Sapphire slices sometimes break off during a cut and fall into the saw's sump. A loose tray should keep them from the drain.
- Heights count from the sump's floor, lengths forward from its rear wall. The sump is 820 mm wide.
- The crystal, up to 300 mm long and 160 mm in diameter, is centred 215 mm forward, on the machine's middle plane.
- The seats of a stand rise from the sump's floor from 355 mm forward. The stand's foot crosses the sump from 360 mm forward, 106 to 143 mm up, and its wall rises from the foot from 405 mm forward.
- The drain, 72 mm in diameter, is in the rear wall, its centre 34 mm up.
- 100 L/min of water with 5% concentrate must run through. Small shards may pass, as a strainer follows.
- A slice weighs 0.1 kg. The tray is emptied after each cut.
- It comes out forward, without tools, through a window in the stand 600 mm wide, from 170 to 420 mm up.
- 60 a year.

The tray has to stand over flowing water and still come out through a window, so I bend it from one sheet of 2 mm 304 with its own legs. It simply stands on the sump's floor.

In section it is a trough between two shoulders. The trough's floor is 280 mm wide and 150 mm up, with sloping sides that gather the slices. The legs run front to back, so the space below is open toward the drain.

Twenty-one slots of 80 x 5 mm let the coolant through. Their 8400 mm² pass 100 L/min at 0.2 m/s. A slice lying flat stays on top.

The tray is 350 mm long. Placed 30 mm from the rear wall, it ends 380 mm forward, 15 mm beyond the longest crystal, which reaches 365 mm. If it ended 5 mm before the stand's seats, at 350 mm, it would miss the front 15 mm of that crystal, and slices from there could fall to the sump's floor.

So the trough's floor passes 6 mm over the stand's foot. The front 30 mm of both legs are cut away up to 150 mm, to clear the seats and the foot. At 572 mm wide and 201 mm high, the tray passes the window once lifted.

Its ends are open, so a shard pushed over the rear edge can still reach the sump.

The part in CadQuery (millimetres):

```python
"""Catch tray. x runs forward, and x = 0 is 190 mm from the sump's rear wall; z = 0 is the sump's floor."""

import math
import cadquery as cq

SHEET = 2  # thickness; bends have this inside radius

# Half of the folded section, with sharp corners: over the top side, back along the underside
mitre = SHEET / 2 * math.tan(math.radians(45 / 2))
half = [
    (140 - mitre, 151),
    (190 - mitre, 201),
    (286, 201),
    (286, 0),
    (286 - SHEET, 0),
    (286 - SHEET, 201 - SHEET),
    (190 + mitre, 201 - SHEET),
    (140 + mitre, 151 - SHEET),
]

tray = (
    cq.Workplane("YZ", origin=(-160, 0, 0))
    .polyline(half + [(-y, z) for y, z in reversed(half)])
    .close()
    .extrude(350)
)

# Inside of the bends, then the outside
tray = tray.edges("|X").filter(lambda e: round(e.Center().z) in (151, 199)).fillet(SHEET)
tray = tray.edges("|X").filter(lambda e: round(e.Center().z) in (149, 201)).fillet(2 * SHEET)

# Drain slots in the floor
slots = (
    cq.Workplane("XY", origin=(0, 0, 140))
    .rarray(100, 40, 3, 7)
    .rect(80, 5)
    .extrude(20)
)

# The legs stop short of the stand's seats and foot; the trough runs on over them
notches = (
    cq.Workplane("XY")
    .pushPoints([(180, -285), (180, 285)])
    .rect(40, 10)
    .extrude(150)
)

result = tray.cut(slots).cut(notches)
```
